A household waffle maker of up to 4 kg stands on this base tray, which also carries its mains parts and admits cooling air. Datum: worktop below the centre, y back, z up. Six stuck-on pads, 12 mm across and 1 mm thick, lie between tray and worktop at (±98, ±76) and (±67.5, 118). On top, at z 19, lies the foot of a sheet band, 284 mm wide outside, which runs round the front and sides from y −107 to y 60, with 3.2 mm holes at (±136.8, ±45) and (±40, −101.8). Behind it the housing carries the outline on to y 107; its two columns, 24 × 40 mm at the foot, stand over (±67.5, 109.5). A heat shield at up to 130 °C rests at z 42 on (±114, ±58), where 3.5 mm screws pass upward. A 100 × 64 mm power board lies centrally at z 15, with screws at (±45, ±27) and 3.2 mm guide holes at (±45, 18). A 28 × 20 mm terminal block sits at (−30, 54), its screws 10 mm apart. A 6.5 mm cord at x −30, z 28 is held at y 90 by a 24 × 8 mm clamp with screws 16 mm apart, against 60 N. The lid's hinge is above (±67.5, 118). Pushed controls lean back at y −96.9, z 21 to 24. Their circuit board, at y −94 to −92.4 and from z 22 up, ends at x 88. Yearly: 60,000.

Mains parts and a hot shield call for a flame-retardant, heat-resistant plastic: PBT with 30 % glass, injection-moulded, with a 2.5 mm wall.

- **Standing:** four corner feet with arches between them, and two heels under the hinge, where the open lid's weight comes down.
- **Shield:** four towers rise to z 42. Wells from below take the screw heads and keep the towers hollow.
- **Band:** six 2.9 mm pegs enter its holes and place it.
- **Power board:** four bosses for screws and two guide pins that find the board first.
- **Cord:** a rib under it reaches z 25.25, so the clamp squeezes the cord on a narrow ridge. Low ribs form nests round clamp and terminal block.
- **Controls:** two ribs at x ±91 stand 0.4 mm behind the control frame's lower edge and take a push. The right-hand rib spans x 90 to 92, which leaves 2 mm to the circuit board's edge; at x 89 it would touch the board, with no clearance.
- **Air:** 14 slots, 3 × 56 mm, lie beside the power board, not under it.

The model, in FreeCAD:

```python
"""Tray."""

from math import radians, tan

import FreeCAD as App
import Part
from FreeCAD import Vector

WALL, CORNER_R = 2.5, 1.2
GUIDE_D = 2.8
NEST_PLAY = 0.25
HINGE_X = 67.5
BAND = (142, 107, 45.6)
BAND_Z = 19
PEG_D = 2.9
PEGS = [(x * 136.8, y) for x in (-1, 1) for y in (-45, 45)] + [(x * 40, -101.8) for x in (-1, 1)]
COLUMN, COLUMN_Y = (11, 19, 4), 109.5
TOWERS, SHIELD_Z = [(x * 114, y * 58) for x in (-1, 1) for y in (-1, 1)], 42
FLOOR_Z, FOOT_Z, FOOT_X, FOOT_Y = 8, 1, 86, 46
CORD_X, CORD_Z, CORD_D, CLAMP_Y, CLAMP_SPAN = -30, 28, 6.5, 90, 16
CLAMP = (CLAMP_SPAN / 2 + 4, 4, 3)
BLOCK, BLOCK_Y, BLOCK_Z, BLOCK_PITCH = (14, 10, 1), 54, 17, 10
BLOCK_SCREWS = [(CORD_X + x * BLOCK_PITCH / 2, BLOCK_Y) for x in (-1, 1)]
CLAMP_SCREWS = [(CORD_X + x * CLAMP_SPAN / 2, CLAMP_Y) for x in (-1, 1)]
POWER_Z = 15
BOARD_T = 1.6
POWER_HOLES, POWER_GUIDES = [(x * 45, y * 27) for x in (-1, 1) for y in (-1, 1)], [(x * 45, 18) for x in (-1, 1)]

ORIGIN, UP = Vector(0, 0, 0), Vector(0, 0, 1)


def slope(degrees):
    return tan(radians(degrees))


def inset(outline, by):
    return tuple(size - by for size in outline)


def at(points, body):
    """The body, repeated at each of the points."""
    return [body.translated(Vector(x, y, 0)) for x, y in points]


def rounded_rectangle(z, outline):
    """A wire at z; the outline gives half the length, half the width and the corner radius."""
    a, b, r = outline
    corners = [(a - r, b - r), (r - a, b - r), (r - a, r - b), (a - r, r - b)]
    arcs = [Part.makeCircle(r, Vector(x, y, z), UP, 90 * i, 90 * i + 90) for i, (x, y) in enumerate(corners)]
    edges = []
    for arc, following in zip(arcs, arcs[1:] + arcs[:1]):
        start = arc.valueAt(arc.LastParameter)
        end = following.valueAt(following.FirstParameter)
        edges += [arc, Part.makeLine(start, end)]
    return Part.Wire(edges)


def stack(*rows):
    """A loft through rounded rectangles: rows of (z, outline)."""
    return Part.makeLoft([rounded_rectangle(z, outline) for z, outline in rows], True, True)


def slab(outline, z0, z1, draft=0):
    """The outline at z0, run to z1 and narrowed by the draft."""
    return stack((z0, outline), (z1, inset(outline, abs(z1 - z0) * slope(draft))))


def turned(*profile):
    """The profile of (radius, z), revolved from the +y side."""
    points = [Vector(0, r, z) for r, z in profile]
    return Part.Face(Part.makePolygon(points + points[:1])).revolve(ORIGIN, UP, 360)


def peg(d, z0, z1, draft=0):
    """A round of diameter d at z0, run to z1 and narrowed by the draft."""
    return turned((0, z0), (d / 2, z0), (d / 2 - abs(z1 - z0) * slope(draft), z1), (0, z1))


def boss(d, top, floor):
    """A drafted round with a fillet at its root."""
    root = d / 2 + (top - floor) * slope(1)
    body = turned(
        (0, floor - 0.2), (root + 0.9, floor - 0.2), (root + 0.9, floor), (root, floor), (d / 2, top), (0, top)
    )
    root_edges = [e for e in body.Edges if isinstance(e.Curve, Part.Circle) and abs(e.Curve.Radius - root) < 1e-4]
    return body.makeFillet(0.8, root_edges)


def guide(seat, floor, through):
    """A pin that rises from the floor through the sheet or board that lies at seat, with a lead-in."""
    r = GUIDE_D / 2
    neck = seat + through + 0.5
    return turned(
        (0, floor), (r + (seat - floor) * slope(1.5), floor), (r, seat), (r - 0.05, neck), (r - 0.5, neck + 1), (0, neck + 1)
    )


def middle(edge):
    return edge.discretize(3)[1]


def creases(body):
    """The edges at which two faces meet at an angle."""

    def is_crease(edge):
        p = middle(edge)
        faces = body.ancestorsOfType(edge, Part.Face)
        normals = [face.normalAt(*face.Surface.parameter(p)) for face in faces]
        return normals[0].getAngle(normals[-1]) > radians(15)

    return [edge for edge in body.Edges if is_crease(edge)]


def arch(half, high, depth):
    """The round-shouldered space between two feet, along y."""
    foot, top = half + 0.5 + 1.15 * depth, high + depth
    shoulder = foot - top / slope(60)
    points = [Vector(x, -150, z) for x, z in ((-foot, 0), (foot, 0), (shoulder, top), (-shoulder, top), (-foot, 0))]
    body = Part.Face(Part.makePolygon(points)).extrude(Vector(0, 300, 0))
    shoulders = [e for e in body.Edges if e.Length > 299 and e.CenterOfMass.z > top / 2]
    return body.makeFillet(7 + depth, shoulders)


def tray_form(depth):
    """The bevelled tray with its four feet and the heels under the columns, so far under the outer face."""

    def bevel(z):
        return z, inset(BAND, 0.3 + depth * 1.4 + max(BAND_Z - 1.5 - z, 0) + (BAND_Z - z) * slope(1))

    form = stack(bevel(FOOT_Z + depth), bevel(BAND_Z - 1.5), bevel(BAND_Z))
    for angle, half, high in ((90, FOOT_Y, FLOOR_Z - 0.5), (0, FOOT_X, FLOOR_Z)):  # arches between the feet
        form = form.cut(arch(half, high, depth).rotated(ORIGIN, UP, angle))
    form = form.removeSplitter()
    if depth:
        form = form.makeFillet(CORNER_R, [e for e in creases(form) if middle(e).z < BAND_Z - 4])

    heel = slab(inset((COLUMN[0] + 1, COLUMN[1] + 7, 8), depth), BAND_Z, FOOT_Z + depth, 10)
    heel = heel.makeFillet(CORNER_R, [e for e in heel.Edges if e.CenterOfMass.z < FOOT_Z + depth + 0.1])
    form = form.fuse(at([(x * HINGE_X, COLUMN_Y - 6) for x in (-1, 1)], heel)).removeSplitter()

    def round_heel(edge):
        p = middle(edge)
        return abs(abs(p.x) - HINGE_X) < COLUMN[0] + 1 and p.y > 0 and FLOOR_Z - 1 < p.z < BAND_Z - 0.1

    if not depth:
        form = form.makeFillet(CORNER_R, [e for e in creases(form) if round_heel(e)])
    return form


VENTS = [(side * (66 + 7 * i), 0) for side in (-1, 1) for i in range(7)]


def backstops(shell):
    """Two ribs that take a push on the controls from the control frame's lower edge."""
    ribs = at([(x * 91, -93.5) for x in (-1, 1)], slab((1, 3, 0.8), 24, FOOT_Z, -1))  # clear of the circuit board
    # only the part above the shell's wall stays
    return [piece for rib in ribs for piece in rib.cut(shell).Solids if piece.BoundBox.ZMax > BAND_Z]


def nest(outline, span, seat, floor):
    """Two bosses, span apart, whose ribs rise round the piece that is screwed to them."""
    a, b = outline[0] + 2, outline[1] + 2
    screws = [(side * span / 2, 0) for side in (-1, 1)]
    ends = [(side * (a + span / 2) / 2, 0) for side in (-1, 1)]
    ribs = at(screws, slab((0.7, b, 0.5), seat + 1.5, floor - 0.2, -0.7))
    ribs += at(ends, slab(((a - span / 2) / 2, 0.7, 0.5), seat + 1.5, floor - 0.2, -0.7))
    return (
        ribs[0].fuse(ribs[1:])
        .cut(slab(inset(outline, -NEST_PLAY), seat, seat + 2, -15))
        .fuse(at(screws, boss(6, seat, floor)))
    )


floor, cord_seat = FLOOR_Z + WALL, CORD_Z - 1

# columns under the pegs, each with its seam in the wall
column = peg(4, BAND_Z, FLOOR_Z, -1)
columns = (
    at(PEGS[:2], column.rotated(ORIGIN, UP, 90))
    + at(PEGS[2:4], column.rotated(ORIGIN, UP, -90))
    + at(PEGS[4:], column.rotated(ORIGIN, UP, 180))
)

cavity = tray_form(WALL).cut(columns)
tray = tray_form(0).cut(cavity)
tray = tray.fuse(backstops(tray))

tray = (
    tray.fuse(at(TOWERS, boss(11.5, SHIELD_Z, FOOT_Z + WALL)))
    .cut(at(TOWERS, peg(7.5, SHIELD_Z - WALL, FOOT_Z, -1)))
    .cut(at(TOWERS, peg(3.9, SHIELD_Z, SHIELD_Z - WALL)))
)

tray = tray.fuse(at(PEGS, peg(PEG_D, BAND_Z, BAND_Z + 1.8, 12)))  # they enter the band's flange

tray = (
    tray.fuse(at(POWER_HOLES, boss(6, POWER_Z, floor)))
    .cut(at(POWER_HOLES, peg(2.4, POWER_Z, floor - 1, 0.6)))
    .fuse(at(POWER_GUIDES, guide(POWER_Z, floor, BOARD_T)))
)

tray = (
    tray.fuse(at([(CORD_X, BLOCK_Y)], nest(BLOCK, BLOCK_PITCH, BLOCK_Z, floor)))
    .cut(at(BLOCK_SCREWS, peg(2.4, BLOCK_Z, floor - 1, 0.6)))
)

tray = (
    tray.fuse(at([(CORD_X, CLAMP_Y)], slab((1.2, CLAMP[1], 0.8), CORD_Z - CORD_D / 2 + 0.5, floor, -0.7)))
    .fuse(at([(CORD_X, CLAMP_Y)], nest(CLAMP, CLAMP_SPAN, cord_seat, floor)))
    .cut(at(CLAMP_SCREWS, peg(2.4, cord_seat, floor, 0.6)))
)

tray = tray.cut(at(VENTS, slab((1.5, 28, 1.4), FLOOR_Z - 1, floor + 1)))

result = tray.removeSplitter()
Part.show(result)
```
